One caster carries the tail of our 6.1 kg mower, and this piece joins its wheel to the chassis. It swivels endlessly and drops 6 mm when the mower is lifted.

Datum: ground under the swivel axis, mm. Two plain bushes of 8 bore guide it, with outer flange faces at heights 104 and 145. Below the lower flange a washer 2 thick carries the load and needs a stop. Above the upper one, a washer 6 higher limits the drop; an M4 screw holds it with a magnet.

The wheel has radius 38 and is 26 wide. Its axle lies at height 38, 20 behind the swivel. Its two bearings, 8 bore, span 24, with a 1.6 shim at each side, a stop at one end and an M8 locknut at the other.

Worst load: 180 N upwards at the wheel. Keep within 60 of the swivel axis. Mud and water; 40,000 a year.

One bent bar can be swivel pin, arm and axle at once. A fork would need a weld or a casting and a separate axle. The bar is 8 mm, as bushes and bearings ask, in stainless steel 304 because it runs in mud.

From the swivel it turns at height 86 mm, runs out to 32 mm beside the wheel, drops to axle height and turns in. All three bends have a 12 mm radius. This leaves 6 mm above the tread and 15 mm beside the wheel, and the arm sweeps only 42 mm from the swivel.

In the side leg, 180 N × 32 mm gives 115 MPa. The cross hole below the lower bush is weaker: 180 N × 20 mm on the drilled section gives about 150 MPa, still under the steel's yield of some 200 MPa.

Two 2.5 mm cross holes take spring pins as stops for washer and wheel, so no shoulders need turning. The top is drilled and tapped M4, and the axle's end is threaded M8.

The part in build123d (millimetres):

```python
"""Caster stem."""

from build123d import *

M8_CLEAR = 8.4
CASTER_R = 38
TRAIL = 20
CASTER_SIDE = 32
CASTER_DROP = 6
STEM_D = 8
STEM_BEND = 12
STEM_KNEE_Z = 86
STEM_END = 25
TOWER_FOOT = 106
TOWER_TOP = 143
BUSH = (8, 12, 10, 16, 2)  # bore, outside, length, flange, its thickness; for a 12 H7 seat
STEM_TOP, STEM_TAP = TOWER_TOP + BUSH[4] + CASTER_DROP, 9
BEARING_SPAN = 24
WASHER_T = 1.6
ROLL_PIN = (2.5, 12)
WIDE_WASHER = (M8_CLEAR, 24, 2)


def turned(points):
    """A profile of corners (r, z), revolved about z."""
    return Solid.revolve(Face(Wire.make_polygon([(r, 0, z) for r, z in points])), 360, Axis.Z)


STEM_CORNERS = [(0, 0, STEM_TOP), (0, 0, STEM_KNEE_Z), (TRAIL, CASTER_SIDE, STEM_KNEE_Z), (TRAIL, CASTER_SIDE, CASTER_R), (TRAIL, -STEM_END, CASTER_R)]
STEM_PIN_Z = TOWER_FOOT - BUSH[4] - WIDE_WASHER[2] - ROLL_PIN[0] / 2
AXLE_PIN_Y = BEARING_SPAN / 2 + WASHER_T + ROLL_PIN[0] / 2

with BuildPart() as stem:
    with BuildLine() as path:
        FilletPolyline(*STEM_CORNERS, radius=STEM_BEND)
    with BuildSketch(Plane.XY.offset(STEM_TOP)):
        Circle(STEM_D / 2)
    sweep(path=path.wire())
    with Locations(Location((0, 0, STEM_PIN_Z), (0, 90, 0)), Location((TRAIL, AXLE_PIN_Y, CASTER_R), (0, 90, 0))):
        Cylinder(ROLL_PIN[0] / 2, 2 * STEM_D, mode=Mode.SUBTRACT)
    floor = STEM_TOP - STEM_TAP
    add(turned([(0, STEM_TOP), (2, STEM_TOP), (2, floor), (1.65, floor), (1.65, floor - 1.5), (0, floor - 2.5)]), mode=Mode.SUBTRACT)  # M4, for the magnet

result = stem.part
```
